- Hollow shaft of a robot joint's motor: 2,400 rpm, 9 Nm peak, 5.2 Nm from the brake.
- Datum: the wave generator's rear face; distances run rearward, mm.
- Wave generator: bore 30, 12 thick, ahead of the datum; four M4 screws on a 42 circle, set in threadlocker.
- Grease seal with a 50 bore, from 1 to 5.
- Ball bearings: 30 x 42 x 7 from 7 to 14, which must hold the shaft both ways; 25 x 37 x 7 from 45 to 52.
- Bonded on: magnet ring, bore 29.06, from 19 to 41; brake hub, bore 25.06, from 54 to 64; encoder ring, bore 24.66, from 70.6 to 73.6.
- A 20 mm cable tube runs through it at another speed, in a 20 x 22 x 8 bush from 65.6 to 73.6 and a 20 x 26 x 4 seal from -5 to -1.
- 240 a year.

Strength is no issue. At the thinnest loaded section, the 25 mm seat with its 21 mm bore, the brake's 5.2 Nm gives under 4 MPa. Running true and keeping grease out of the motor decide the shaft.

C45 turns well and can be hardened where it matters. The 50 mm flange takes the wave generator's screws, and its rim is the seal's track, so the rim is induction hardened and ground. Both bearing seats are ground in the same holding, 0.01 mm over size. The screws' threads run right through the flange, past the seal, and their threadlocker closes them to the grease.

Behind the flange the diameters only fall: 33 as the bearing's shoulder, then 30, 29, 25 and 24.6. Each ring therefore goes on from the rear and passes the smaller seats freely. Only the brake hub's seat is as large as the rear bearing's, so that bearing is pressed on along it, before the hub is bonded. A groove just behind the front bearing takes a retaining ring, which with the shoulder holds the shaft both ways.

The bore is 21 mm, which leaves the cable tube 0.5 mm all round. It opens to 26 at the nose for the seal and to 22 at the tail for the bush.

The model, in build123d:

```python
"""Large rotor shaft. The brief's datum, the wave generator's rear face, lies at z = -41 here, and rearward is -z."""

import math
from collections import namedtuple
from functools import cache
from types import SimpleNamespace
from build123d import *

BOARD_T = 1.6
SPACER_L = 6
CHIP_H, CHIP_GAP = 0.9, 0.5  # an encoder chip's height over the board, and the air between it and its ring
RING_T = 3
OUT_RING_T = 5
RING_GAP = CHIP_H + CHIP_GAP
SLOTS = {"J1": (6.4, 122, 4.5), "J2": (6.4, 178, 4.5), "J3": (6, 270, 4.5), "J4": (4.9, 30, 3.5), "J5": (2.7, 90, 3.5), "J6": (2.7, 210, 3.5), "bus": (2.7, 330, 3), "sensor": (3.9, 150, 1.5)}
SHIELD_T = 8
TIE_PLACES = 16  # equal holes in the circular spline, as it is sold: two take dowels, which only clock it, the others class 12.9 screws, which carry its torque
SHIM_T = 1  # on the inner ring; each shim is chosen to stand its drive's "nip" over the hub's face, within 0.005
CLIP_GROOVE = 0.9
CLIP_DEEP = 0.6
SHAFT_FLANGE_T, BUSH_WALL, TUBE_BUSH_L = 4.5, 1, 8
Plug = namedtuple("Plug", "name nose socket body")  # sizes along the radius, across and along the axis
POWER_PLUG = Plug("Motor plug", (9.6, 9.6, 10), (12.4, 12.4, 12), (9.6, 11, 10))  # 2 x 2 poles at 4.2 pitch
WRIST_PLUG = Plug("Wrist motor plug", (4, 12.6, 6), (6.4, 15, 7), (5, 13, 7))  # 4 poles in a row at 3 pitch
JOURNAL = 0.01
CENTRED = 0.01  # play of the H6/h5 pilots that centre the strain wave gear


def drive_sizes(**sizes):
    """One size of drive. Its z runs along the joint's axis toward the output, from the face of the casting that it is screwed to."""
    s = SimpleNamespace(**sizes)
    s.race_z = 2 + s.cross[2]  # outer face of the crossed roller bearing
    s.hub_z = s.race_z + SHIM_T  # the hub's face, on which the torque sensor lies
    s.pilot_z = s.hub_z + 3
    s.cap_z = s.race_z + 2 + s.seal[2]
    s.out_z = s.cap_z + 1 + s.sensor_t  # output face
    s.beam_z = s.out_z - 3
    s.relief_d = (s.cross[0] + s.cross[1]) / 2 + 2.5
    s.flex_z = -1 - s.flex_l  # open end of the flexspline
    s.spline_z = s.flex_z + 2 + s.spline_w
    s.front_z = s.flex_z - 7  # front face of the rotor's fixed bearing
    s.stator_z = s.flex_z - 16
    s.motor_z = s.stator_z - s.stator_l - 3  # rear face of the motor housing
    s.shield_z = s.motor_z - SHIELD_T
    s.brake_z = s.shield_z + 1 - s.brake_l
    s.board_z = s.brake_z - SPACER_L
    s.end_z = s.board_z - BOARD_T - RING_GAP - OUT_RING_T
    return s


LARGE = drive_sizes(name="Large", gear=32, ratio=120, flange_d=141, pilot_d=122, flange_screws=(5, 35, 131, 12), seat_t=16, skirt_d=143, web_t=8,
                    cross=(80, 120, 16), seal=(85, 110, 6), sensor_d=120, sensor_t=10, rim_d=101, beam_w=12, out_screws=(5, 16, 110, 12), hub_screws=(8, 45, 40, 8),
                    spline_d=110, spline_w=14, spigot_d=90, tie_screws=(5, 75, 100, TIE_PLACES), flex_d=82, flex_l=40, boss_d=52, boss_bore=26, boss_t=11,
                    wave_w=12, wave_screws=(4, 16, 42, 4), front=(30, 42, 7), rear=(25, 37, 7), stator_d=90, stator_l=28, rotor_d=55,
                    brake_d=86, brake_l=15, brake_screws=(4, 16, 76, 3), tube_d=20, dowel=4,
                    input_seal=(50, 58, 4), tube_seal=(20, 26, 4), tie_dowel=(5, 24), plug=POWER_PLUG, plug_r=50, nip=0.02, harness=list(SLOTS))
MEDIUM = drive_sizes(name="Medium", gear=25, ratio=100, flange_d=119, pilot_d=98, flange_screws=(4, 30, 109, 12), seat_t=14, skirt_d=121, web_t=7,
                     cross=(60, 90, 13), seal=(65, 82, 5), sensor_d=100, sensor_t=8, rim_d=81, beam_w=9, out_screws=(5, 14, 90, 8), hub_screws=(6, 35, 30, 8),
                     spline_d=85, spline_w=10, spigot_d=67, tie_screws=(4, 80, 75, TIE_PLACES), flex_d=63.5, flex_l=33, boss_d=40, boss_bore=20, boss_t=8,
                     wave_w=10, wave_screws=(4, 14, 35, 4), front=(25, 37, 7), rear=(20, 32, 7), stator_d=68, stator_l=36, rotor_d=37,
                     brake_d=65, brake_l=14, brake_screws=(3, 16, 57, 3), tube_d=16, dowel=4,
                     input_seal=(45, 52, 4), tube_seal=(16, 22, 3), tie_dowel=(4, 20), plug=POWER_PLUG, plug_r=39.5, nip=0.02, harness=list(SLOTS)[3:])
SMALL = drive_sizes(name="Small", gear=20, ratio=100, flange_d=83, pilot_d=71, flange_screws=(3, 25, 77, 8), seat_t=12, skirt_d=84, web_t=6,
                    cross=(40, 65, 10), seal=(45, 58, 4), sensor_d=70, sensor_t=7, rim_d=55, beam_w=9, out_screws=(4, 12, 62, 8), hub_screws=(5, 30, 24, 8),
                    spline_d=70, spline_w=7.5, spigot_d=54, tie_screws=(3, 60, 62, TIE_PLACES), flex_d=50.8, flex_l=29, boss_d=32, boss_bore=16, boss_t=7,
                    wave_w=8, wave_screws=(3, 12, 28, 4), front=(20, 32, 7), rear=(17, 26, 5), stator_d=50, stator_l=20, rotor_d=29,
                    brake_d=54, brake_l=13, brake_screws=(3, 16, 46, 3), tube_d=12, dowel=3,
                    input_seal=(35, 42, 4), tube_seal=(12, 16, 3), tie_dowel=(3, 16), plug=WRIST_PLUG, plug_r=30.7, nip=0.01, harness=list(SLOTS)[4:])
DRIVES = {s.name: s for s in (LARGE, MEDIUM, SMALL)}
PITCH = {3: 0.5, 4: 0.7, 5: 0.8, 6: 1, 8: 1.25, 10: 1.5, 12: 1.75, 16: 1.5, 20: 1.5, 24: 1.5, 50: 1.5}
POINT = math.tan(math.radians(31))  # a 118 degree drill point
Holes = namedtuple("Holes", "at points d depth kind through bore sink", defaults=["drill", True, None, None])


def polar(radius, angle):
    return radius * math.cos(math.radians(angle)), radius * math.sin(math.radians(angle))


def circle(pcd, count, start=None):
    """Points on a bolt circle; the first lies half a step off x unless told."""
    return [polar(pcd / 2, (180 / count if start is None else start) + 360 * k / count) for k in range(count)]


def above(z):
    return Pos(0, 0, z)


def tap_drill(d):
    return round(d - PITCH[d] + 0.001, 1)


def drilled_depth(h):
    """How far the drill goes at full diameter."""
    return h.depth + (0 if h.through else {"drill": 0, "tap": 2 * PITCH.get(h.d, 0), "ream": 1}[h.kind])


def chamfered(points):
    """A closed outline in which (a, b, c) is the corner (a, b) with a chamfer c."""
    out = []
    for k, p in enumerate(points):
        here = Vector(p[0], p[1])
        if len(p) == 2:
            out.append((p[0], p[1]))
            continue
        for q in (points[k - 1], points[(k + 1) % len(points)]):
            v = here + (Vector(q[0], q[1]) - here).normalized() * p[2]
            out.append((v.X, v.Y))
    return out


def half_section(profile):
    """The sketch to revolve about z, from (diameter, z) corners."""
    return Plane.XZ * Face(Wire.make_polygon(chamfered([(p[0] / 2, *p[1:]) for p in profile])))


def turned(profile):
    return Solid.revolve(half_section(profile), 360, Axis.Z)


def hole_tool(h):
    core = {"drill": h.d, "tap": h.d if h.kind != "tap" else tap_drill(h.d), "ream": h.d - 0.2}[h.kind]
    mouth = [(h.d, 0)]
    if h.bore:
        mouth = [(h.bore[0], 0), (h.bore[0], -h.bore[1]), (h.d, -h.bore[1])]
    if h.sink:
        mouth = [(h.sink, 0), (h.d, (h.d - h.sink) / 2)]
    deep = drilled_depth(h)
    floor = [(0, -deep)] if h.through else [(core, -h.depth), (core, -deep)] * (deep > h.depth) + [(0, -deep - core / 2 * POINT)]
    return turned([(0, 2), (mouth[0][0], 2), *mouth, (h.d, -h.depth), *floor])


def drill(*sets):
    """Cuts sets of holes in the part that is being built."""
    add([hole_tool(h).moved(h.at * Pos(*p)) for h in sets for p in h.points], mode=Mode.SUBTRACT)


def clip_groove(seat_d, z, way):
    """The corners of a retaining ring's groove that begins at z: in a bore (way 1) it runs forward, on a shaft (way -1) backward."""
    root, far = seat_d + way * 2 * CLIP_DEEP, z + way * CLIP_GROOVE
    return [(seat_d, z), (root, z), (root, far), (seat_d, far)]


def rotor_journals(s):
    """Diameter, start and end of the two ground bearing seats."""
    return [(s.front[0], s.stator_z - 3, s.front_z), (s.rear[0], s.board_z + RING_GAP + RING_T, s.motor_z + 2)]


def rotor_shaft_profile(s, over=JOURNAL, grooved=True):
    """The input seal runs on the flange's hardened rim; the nose holds the tube's seal, and the tail the tube's bush."""
    (front, front_start, front_end), (rear, step, rear_end) = rotor_journals(s)
    bore, flange, nose, tail = s.tube_d + 1, s.input_seal[0] + over - JOURNAL, s.flex_z + 5, s.board_z + RING_GAP
    (_, seal_d, seal_w), bush_d, back = s.tube_seal, s.tube_d + 2 * BUSH_WALL, s.flex_z - SHAFT_FLANGE_T
    groove = clip_groove(front + over, front_end - s.front[2], -1) if grooved else ()
    return [(bore, nose - seal_w), (seal_d, nose - seal_w), (seal_d, nose, 0.3), (front - CENTRED, nose, 0.5), (front - CENTRED, s.flex_z), (flange, s.flex_z, 0.3), (flange, back, 0.7),
            (front + 3, back, 0.8), (front + 3, front_end), (front + over, front_end), *groove, (front + over, front_start, 0.2), (front - 1, front_start), (front - 1, rear_end),
            (rear + over, rear_end), (rear + over, step), (rear - 0.4, step), (rear - 0.4, tail), (bush_d, tail, 0.2), (bush_d, tail + TUBE_BUSH_L), (bore, tail + TUBE_BUSH_L)]


def rotor_shaft_holes(s):
    return [Holes(above(s.flex_z), circle(*s.wave_screws[2:]), s.wave_screws[0], SHAFT_FLANGE_T + 1, "tap")]


@cache
def make_rotor_shaft(size):
    s = DRIVES[size]
    with BuildPart() as part:
        revolve(half_section(rotor_shaft_profile(s)), Axis.Z)
        drill(*rotor_shaft_holes(s))
    return part.part


result = make_rotor_shaft('Large')
```
